One gloved hand switches a three-pole circuit breaker with this lever, pushing its tip with up to 150 N. Datum: pivot axis, lever at ON; x from the middle, y toward the supply end, z outward, in mm.

- It swings 30° toward −y.
- It is carried by a steel yoke: bridge top z 18.7, y 0.2 to 9.2; legs 1.5 thick, 28.2 over their outsides.
- Spring hooks on the bridge, x ±7.7, y 3.7 to 12.7, rise to z 20.8.
- The case's roof curves round the pivot at radius 22.95, 33 wide. Beyond y 11.8 its middle 21 rises to radius 26.25.
- The slot for the grip is 21 wide, y −13.5 to 15.7. Live metal lies below, so it must stay covered at every angle.
- After a trip, a steel lever 2 thick swings out to radius 24.3 in the middle, on the +y side.
- Fixed steel side plates stand beside the yoke's legs, x ±14.3 to ±15.8. Above the pivot they keep within radius 20.8. They stay below z 4.5 from y −5 to 8, and below z 7.1 from there to y 12; toward −y their edge leans away, from y −5.5 at z 4.5 to y −10 at z 12.
- Stay within 56 of the pivot.
- 50,000 a year.

The yoke does the carrying, so the handle only has to grip it. It rests on the bridge and closes round the legs over 10.7 mm of height. A push at the tip, 45 mm from the pivot, brings 150 × (45 − 18.7) = 3.9 N m to the bridge, without a screw. The roof, 0.25 mm above, keeps the handle on.

A curved shroud, 1.6 mm thick and 32.8 mm wide, closes the slot. At ON its lower end lies 4.8 mm beyond the slot; at full swing its upper end still lies about 2 mm beyond. On the supply side its middle rises to radius 26 mm, which leaves 24.4 mm inside for the steel lever.

Flame-retardant glass-filled nylon is stiff and tough enough for the load, and injection moulding makes grip, shroud and socket in one piece. The grip, 20 mm wide and about 10 mm thick, is hollow with walls of 2 to 2.5 mm, thinning to 1.2 mm beside the spring hooks; solid, it would sink as it cooled.

The model, in build123d:

```python
"""Handle. Drawn with y from the case's load end and z from its back; the last line moves the origin to the pivot."""

from math import dist
from build123d import *

WIDTH = 107
HEIGHT = 180
HALF = WIDTH / 2
DRAFT = 0.55
PLAY = 0.2
SURROUND_TOP = 85
GRIP_W, GRIP_Y, GRIP_TOP, HUMP_Y = 20, (102.5, 112.7), 104, 117.7
SHROUD_R, DRUM_R, SHROUD_T, SHROUD_X, SHROUD_ENDS = 22.7, 26, 1.6, 16.4, (13.4, 3)
SOCKET_X, SOCKET_W, SOCKET_Z, GRIP_WALL = 16.1, 13.8, 67, 2.2
KNEE = (109.8, 40)
YOKE = (102.3, 59)
ANCHOR = (110.5, 77.7)
STEEL_T = 1.5
HOOK_GROOVE = (3.4, 2)
YOKE_X = 12.6
SPRING_X = 7.7
BRIDGE_W = 9
HOOK_BAR = 2
BRIDGE_Y = ANCHOR[0] + (HOOK_BAR - BRIDGE_W) / 2
HOOK_REACH = (2.6, 2.1)  # of the main springs' loops, past the pin at their inner end and past the bridge
MAIN_L = round(dist(KNEE, ANCHOR) + sum(HOOK_REACH), 1)
MAIN_SPRING = (1.8, 9, 14, MAIN_L - 6.6, MAIN_L)
CUT, KEEP = Mode.SUBTRACT, Mode.INTERSECT


def outline(*corners):
    """A face from its corners; a third number rounds that corner."""
    with BuildSketch() as sketch:
        Polygon(*[c[:2] for c in corners], align=None)
        for x, y, r in [c for c in corners if len(c) == 3 and c[2]]:
            fillet(sketch.vertices().sort_by_distance((x, y, 0))[0], r)
    return sketch.face()


def rect(x0, x1, y0, y1, r=0):
    (x0, x1), (y0, y1) = sorted((x0, x1)), sorted((y0, y1))
    return outline((x0, y0, r), (x1, y0, r), (x1, y1, r), (x0, y1, r))


def tile(x, y, w, h, r=0):
    return rect(x - w / 2, x + w / 2, y - h / 2, y + h / 2, r)


def disc(x, y, d):
    return Face(Wire.make_circle(d / 2)).moved(Pos(x, y))


def merged(faces, less=()):
    with BuildSketch() as sketch:
        add(faces)
        for face in less:
            add(face, mode=CUT)
    return sketch.faces()


def drafted(faces, z0, z1, mode=Mode.ADD, angle=DRAFT):
    """Extrudes faces from z0 to z1, narrowing by the mould's draft."""
    root = Plane((0, 0, z0), z_dir=(0, 0, z1 - z0))
    prisms = [Solid.extrude(Pos(0, 0, z0) * face, (0, 0, z1 - z0)) for face in faces]
    return add([p.draft(p.faces().filter_by(Plane.XY, reverse=True), root, angle) for p in prisms], mode=mode)


def straight(faces, a, b, mode=Mode.ADD, plane=Plane.XY):
    """Extrudes faces of a plane from a to b along its normal."""
    return extrude([plane.offset(a).location * face for face in faces], amount=b - a, dir=plane.z_dir, mode=mode)


def about(part, x=0, y=0, z=0):
    """Puts a piece's origin on its pivot or seat."""
    return Part([solid.transform_shape(Matrix(Pos(-x, -y, -z).wrapped.Transformation())) for solid in part.solids()])


def drum(radius, width):
    """A segment about the handle's pivot, on the line side of the grip."""
    with BuildPart() as segment:
        drafted([rect(-width / 2, width / 2, BRIDGE_Y + SOCKET_W / 2 + PLAY, HEIGHT)], YOKE[1], SURROUND_TOP)
        straight([disc(*YOKE, 2 * radius)], -HALF, HALF, KEEP, Plane.YZ)
    return segment.part


def yoke_room():
    return tile(0, BRIDGE_Y, 2 * (YOKE_X + STEEL_T + PLAY), BRIDGE_W + 0.3)


def hook_room():
    return tile(0, ANCHOR[0], 2 * SPRING_X + HOOK_GROOVE[1] + 0.6, MAIN_SPRING[1] + 1.2)


def handle_underside():
    y, z = YOKE
    with BuildPart() as room:
        ends = [rect(0, y, 0, z + SHROUD_ENDS[0]), rect(y, HEIGHT, 0, z + SHROUD_ENDS[1])]
        straight(merged([disc(y, z, 2 * (SHROUD_R - SHROUD_T)), *ends]), -WIDTH, WIDTH, plane=Plane.YZ)
        add(drum(DRUM_R - SHROUD_T, GRIP_W - 2 * GRIP_WALL + 1))
    return room.part


(y, z), (low, high) = YOKE, GRIP_Y
with BuildPart() as socket:  # it sits on the bridge of the yoke and closes round its legs
    drafted([tile(0, BRIDGE_Y, 2 * SOCKET_X, SOCKET_W)], z + SHROUD_R, SOCKET_Z)
    drafted([tile(0, y, 2 * YOKE_X - PLAY, HEIGHT)], SOCKET_Z, ANCHOR[1], CUT)
    straight([disc(y, z, 2 * SHROUD_R - PLAY)], -HALF, HALF, KEEP, Plane.YZ)
with BuildPart() as handle:
    grip = outline((low, z), (HUMP_Y + 0.2, z), (HUMP_Y - 0.1, 85.5, 3), (high + 0.2, 88.5, 4), (high, GRIP_TOP, 4.5), (low + 0.45, GRIP_TOP, 4.5))
    straight([grip], -HALF, HALF, plane=Plane.YZ)
    drafted([tile(0, y, GRIP_W + 0.5, HEIGHT)], z, GRIP_TOP + 1, KEEP)
    fillet([e for e in handle.edges() if abs(e.center().X) > 5 and e.center().Z > z + 1], 0.8)
    add(drum(DRUM_R, GRIP_W + 0.5))  # the steel lever swings inside it after a trip
    straight([disc(y, z, 2 * SHROUD_R)], -HALF, HALF, plane=Plane.YZ)
    add(handle_underside(), mode=CUT)
    drafted([tile(0, y, 2 * SHROUD_X, HEIGHT)], z, GRIP_TOP + 1, KEEP)
    add(socket.part)
    drafted([yoke_room()], SOCKET_Z, ANCHOR[1], CUT)
    drafted([hook_room()], SOCKET_Z, ANCHOR[1] + 3, CUT)
    for end, top in ((high - 1.9, GRIP_TOP - 2.5), (HUMP_Y - GRIP_WALL, 84)):
        drafted([rect(GRIP_WALL - GRIP_W / 2, GRIP_W / 2 - GRIP_WALL, low + 2.3, end, 1)], z + 14, top, CUT)

result = about(handle.part, 0, *YOKE)
```
